Plug-in contacts of a medium-voltage breaker consist of copper fingers set in a cage of two thin discs. Three of these spacers join the discs of each cage.

- Discs: 1.5 mm thick, with 2.6 mm holes on a radius of 23.5, midway between neighbouring finger pairs.
- The discs' middle planes lie 13 mm apart. They sit in finger notches 2 mm wide, so the spacing must hold within a few tenths.
- Finger pairs: 5 mm thick together, every 30°, with inner edges 24 mm from the cage's axis. Don't touch them.
- The discs must not come loose or turn on each other in 10,000 operations.
- Racking thrust goes from the fingers straight to the arm behind them; the cage carries only its own handling loads.
- Indoor air up to 40 °C, on live metal.
- Six cages per breaker and 1,200 breakers make 21,600 pieces a year.

The spacing comes from the post itself. Its 4 mm body is 11.5 mm long between two square shoulders, which with half of each disc's thickness gives the 13 mm. No fixture has to hold the gap while the cage is closed.

A 2.5 mm tail at each end passes through its disc and is riveted over to a head 3.8 mm across and 1 high. A rivet can't unscrew, and three of them keep the discs from turning on each other.

The body is 1.5 mm thicker than the tail, which leaves a shoulder about 0.7 mm wide round the disc's hole. It also stays about 1.8 mm clear of the nearest finger.

At 21,600 a year the post is turned from 4 mm bar on an automatic lathe, which leaves the shoulders square and the length between them true. Each tail is turned 3.9 mm long: 1.5 for the disc, and 2.4 to fill the hole and form the head. Turning cuts away 61% of the metal at the tails, but that is only about half a gram a post.

Heading from wire would waste less, but doesn't suit this shape. The body would take 29 mm of 2.5 mm wire, nearly 12 diameters, where two blows can upset about 4.5. Pressing 4 mm wire down to the tails would take off 61% of its section, about twice what an open die can, and would harden the tails before they are riveted.

Stainless steel 304, bought as annealed bar, is ductile enough to be riveted, and has no plating that riveting could crack.

The model, in OpenSCAD:

```openscad
// Tulip post, drawn riveted. Before riveting, each tail is plain: 2.5 across and 3.9 long from its shoulder.

$fn = 96;

DISC_AT = 6.5;
DISC_T = 1.5;
POST_D = 4;
POST_TAIL_D = 2.5;
POST_HEAD_D = 3.8;
POST_HEAD_H = 1;

inner = DISC_AT - DISC_T / 2;
outer = DISC_AT + DISC_T / 2;
tail = POST_TAIL_D / 2;
head = POST_HEAD_D / 2;

// Upper half of the profile, as (radius, height)
half = [
    [POST_D / 2, inner],
    [tail, inner],
    [tail, outer],
    [head, outer],
    [head, outer + POST_HEAD_H],
    [0, outer + POST_HEAD_H]
];

rotate_extrude()
    polygon(concat(
        half,
        [for (i = [len(half) - 1 : -1 : 0]) [half[i][0], -half[i][1]]]
    ));
```
